- Polyester webbing, 20 mm wide and 1 thick, comes back from the knuckle over the back of the hand. At this part it must turn through about 105° toward the thumb side and go on round the wrist.
- It returns from the little-finger side. There the wearer draws its end tight and folds it back on itself.
- The webbing ahead of the part pulls a hand-worn finger mechanism. Its length must be adjustable by 10 mm either way with one hand, when slack, and must not slip under load.
- Pull: 43 N in normal use, 85 N at most.
- Worn all day on the back of the hand, with sweat and washing.
- 50 are needed a year.

Two settings are wanted from one piece of webbing, so the frame holds two working bars: one turns the strap and sets its length, the other tightens the wrist loop. The undercut slots and fine teeth suit sintered PA12, printed flat so that the bars and teeth lie along the layers.

The frame is 29 by 40 mm, of 4 mm round bar. Across it runs a flat bar, 8.5 by 2.4, at about 53° to the incoming strap. Folding round it turns the webbing by twice that, 106°. Ten pointed teeth, 2.3 mm apart, stand on its edge. Slack webbing can be lifted off them and slid round; a pull draws it on, and they bite about 0.4 mm.

The strap comes in through a 1.5 mm slot under the front bar, half a millimetre more than its thickness, over a rounded lip. The returning end goes round a 3.6 mm lock bar near the little-finger side. A thinner bar, 2.5 mm, separates the two strap paths. The low end of the toothed bar has a bevelled, rounded foot toward the hand.

CAD program (build123d, mm):

```python
"""Buckle."""

from build123d import *

EDGE_R = 0.5
FRAME_D, BAR_D = 4, 2.5
FRAME_L, FRAME_W = 25, 36  # between the bars' middles
INNER_BAR_Y = -8
LOCK_BAR_D, LOCK_BAR_Y, LOCK_BAR_Z = 3.6, -12.7, -0.5
TURN_AT = Location((1.1, 6.1, -2.7), (-0.5, -7, 47.5))  # the middle of the fold; x runs along the bar
TURN_W, TURN_T, TURN_BACK = 8.5, 2.4, 0.7  # its edge lies this far back from the fold
TEETH, TOOTH_PITCH, TOOTH_D, TOOTH_TIP_D, TOOTH_BITE = 10, 2.3, 2.2, 0.4, 0.4  # the last tooth leaves the slack strap room to pass at the rear bar
FOOT = [(-1.5, -4), (1.5, -4), (2, -1), (5, 1.5), (5, 3), (-1.5, 3)]  # joins its low end to the frame, from where the inner bar meets the front one
SOLE, SOLE_R = [(0, 0), (0, -2.3), (4.5, -5.7)], 2  # the foot's bevelled underside, from the front and from the side alike
SLOT_H = 1.5  # the strap slides in this slot, between the front bar and the diagonal one
WEB_GAP = 0.05


def rod(start, end, diameter, mode=Mode.ADD):
    """A round bar or bore from one point to another."""
    way = Vector(end) - Vector(start)
    add(Solid.make_cylinder(diameter / 2, way.length, Plane(start, z_dir=way)), mode=mode)


def front_slot():
    """The strap's way under the buckle's front bar, from the foot on; the lip that it leaves on the diagonal bar is round."""
    front_x, foot_y, sole_z = FOOT[0][0] - FRAME_L / 2, INNER_BAR_Y + FOOT[-1][1], SOLE[-1][1]
    with BuildSketch() as lip:
        Polygon(*[(front_x + u, z) for u, z in SOLE], (0, sole_z), (0, 0), align=None)
        with Locations((-FRAME_L / 2, 0)):
            Circle(FRAME_D / 2 + SLOT_H, mode=Mode.SUBTRACT)
        fillet(lip.vertices().sort_by(Axis.X)[0], EDGE_R)
    with BuildPart() as slot:
        with BuildSketch(Plane.XZ.offset(-foot_y)):
            Polygon((front_x, 0), (front_x, sole_z), (0, sole_z), (0, 0), align=None)
            add(lip.sketch, mode=Mode.SUBTRACT)
        extrude(amount=foot_y - FRAME_W / 2)
    return slot.part


def turn_bar():
    """The buckle's diagonal bar with its teeth and its foot, trimmed to the middles of the bars round it."""
    slot = front_slot()
    with BuildPart() as bar:
        with BuildSketch(Plane(TURN_AT * Plane.YZ.location)):
            with Locations((TURN_BACK + (TURN_W - TURN_T) / 2, 0)):
                SlotOverall(TURN_W, TURN_T)
        extrude(amount=FRAME_W, both=True)
        with Locations(Plane(TURN_AT * Pos(0, TURN_BACK, 0) * Rot(90, 0, 0))):
            with GridLocations(TOOTH_PITCH, 0, TEETH, 1):
                Cone(TOOTH_D / 2, TOOTH_TIP_D / 2, TURN_BACK + TURN_T / 2 + WEB_GAP + TOOTH_BITE, align=(Align.CENTER, Align.CENTER, Align.MIN))
        with BuildSketch():
            with Locations((-FRAME_L / 2, INNER_BAR_Y)):
                Polygon(*FOOT, align=None)
        extrude(amount=-FRAME_D)
        for plane, start, end in ((Plane.XZ, FOOT[0][0] - FRAME_L / 2, FRAME_L / 2), (Plane.YZ, INNER_BAR_Y + FOOT[0][1], FRAME_W / 2)):
            with BuildSketch(plane) as bounds:
                Polygon(*[(start + u, z) for u, z in SOLE], (end, SOLE[-1][1]), (end, 0), align=None)
                fillet(bounds.vertices().filter_by_position(Axis.X, start, 0).sort_by(Axis.Y)[:2], SOLE_R)
            extrude(amount=FRAME_W, both=True, mode=Mode.INTERSECT)
        add(slot, mode=Mode.SUBTRACT)
    return bar.part


half_l, half_w, diagonal = FRAME_L / 2, FRAME_W / 2, turn_bar()
with BuildPart() as buckle:
    # Mitred frame of round bar
    path = Wire.make_polygon([(0, -half_w), (half_l, -half_w), (half_l, half_w), (-half_l, half_w), (-half_l, -half_w)])
    with BuildSketch(Plane(path @ 0, x_dir=(0, 0, -1), z_dir=path % 0)):
        Circle(FRAME_D / 2)
    sweep(path=path, transition=Transition.RIGHT)
    # Inner bar, and the lock bar that the strap's tail is drawn round
    rod((-half_l, INNER_BAR_Y, 0), (half_l, INNER_BAR_Y, 0), BAR_D)
    rod((-half_l, LOCK_BAR_Y, LOCK_BAR_Z), (half_l, LOCK_BAR_Y, LOCK_BAR_Z), LOCK_BAR_D)
    add(diagonal)

result = buckle.part
```
